Needed: the last gear of a train that tilts a robot's hand. It sits on the input shaft of a 57:1 reducer and must drive that shaft in both directions without slipping.

- Shaft: 24 mm, with an 8 mm wide key that stands 3 mm proud and is 12.5 mm long.
- The shaft has a 32 mm shoulder. Its end lies 14.5 mm beyond, with an M6 thread for a 30 mm clamping washer.
- Driving gear: module 2, 20°, 78 teeth, 15 mm wide, 130 mm away.
- Torque at peak: 31 N m, reversing in every move.
- Speed: up to about 1,400 rpm, in an oil bath.
- Service may have to pull it off the shaft.
- 300 a year.

The centre distance leaves no choice of tooth count: 130 mm less the driver's 78 mm pitch radius gives 52 mm, so 52 teeth of module 2.

Face width is 15 mm, as on the mating gear. It is also 0.5 mm more than the shaft's length beyond its shoulder, so the end washer clamps the gear and not the shaft.

A key carries the torque, and the gear can still be pulled off. The force at the shaft's surface is 31/0.012 = 2.6 kN. On 12.5 x 3 mm of key flank that is about 70 MPa, which is modest for steel. The keyway is 8 mm wide, cut 3.3 mm beyond the bore, and leaves some 34 mm of steel below the teeth.

The body is a plain disc of about 0.95 kg, with no hub or recesses. It is turned, broached and hobbed from 16MnCr5, then case-hardened. The bore is ground next, to slide on the shaft, and the flanks last, true to the bore, because hardening distorts both.

CAD program (CadQuery, mm):

```python
"""J5 wheel."""

import math
import cadquery as cq

SIDES = (-1, 1)  # right, left
KEY = {19: (6, 2.5), 24: (8, 3), 35: (10, 3)}  # DIN 6885: width, height over the shaft


class Gear:
    def __init__(self, module, teeth, width, backlash=0.12):
        self.module = module
        self.teeth = teeth
        self.width = width
        self.backlash = backlash

    @property
    def radius(self):
        return self.module * self.teeth / 2

    @property
    def tip(self):
        return self.radius + self.module


WRIST_MOTOR_SHAFT = 24
J5_WHEEL = Gear(2, 52, 15)


def polar(r, angle):
    return r * math.cos(math.radians(angle)), r * math.sin(math.radians(angle))


def toothed(gear):
    """The outline of an involute spur gear of 20 degrees, a tooth on its x axis."""
    base, root, alpha = gear.radius * math.cos(math.radians(20)), gear.radius - 1.25 * gear.module, math.radians(20)

    def half(r):
        a = math.acos(min(base / r, 1))
        return math.degrees((math.pi * gear.module / 2 - gear.backlash) / (2 * gear.radius) + math.tan(alpha) - alpha - math.tan(a) + a)

    radii = [root + (gear.tip - root) * f for f in (0, 0.25, 0.5, 0.75, 1)]
    step = 360 / gear.teeth
    outline = cq.Workplane("XY")
    for k in range(gear.teeth):
        rising, falling = ([polar(r, k * step + s * half(r)) for r in radii] for s in SIDES)
        outline = outline.lineTo(*rising[0]) if k else outline.moveTo(*rising[0])
        outline = (
            outline.spline(rising[1:], includeCurrent=True)
            .lineTo(*falling[-1])
            .spline(falling[-2::-1], includeCurrent=True)
        )
    return outline.close()


def keyway(d, width):
    """The DIN 6885 keyway of a hub on a shaft of d."""
    return cq.Workplane("XY").box(d / 2 + KEY[d][1] + 0.3, KEY[d][0], width, centered=(False, True, False))


def spur_gear(gear, bore, edge=0.5):
    return (
        toothed(gear)
        .extrude(gear.width)
        .faces(">Z")
        .workplane(origin=(0, 0, gear.width))
        .hole(bore)
        .edges("%CIRCLE")
        .chamfer(edge)
        .cut(keyway(bore, gear.width))
    )


result = spur_gear(J5_WHEEL, WRIST_MOTOR_SHAFT)
```
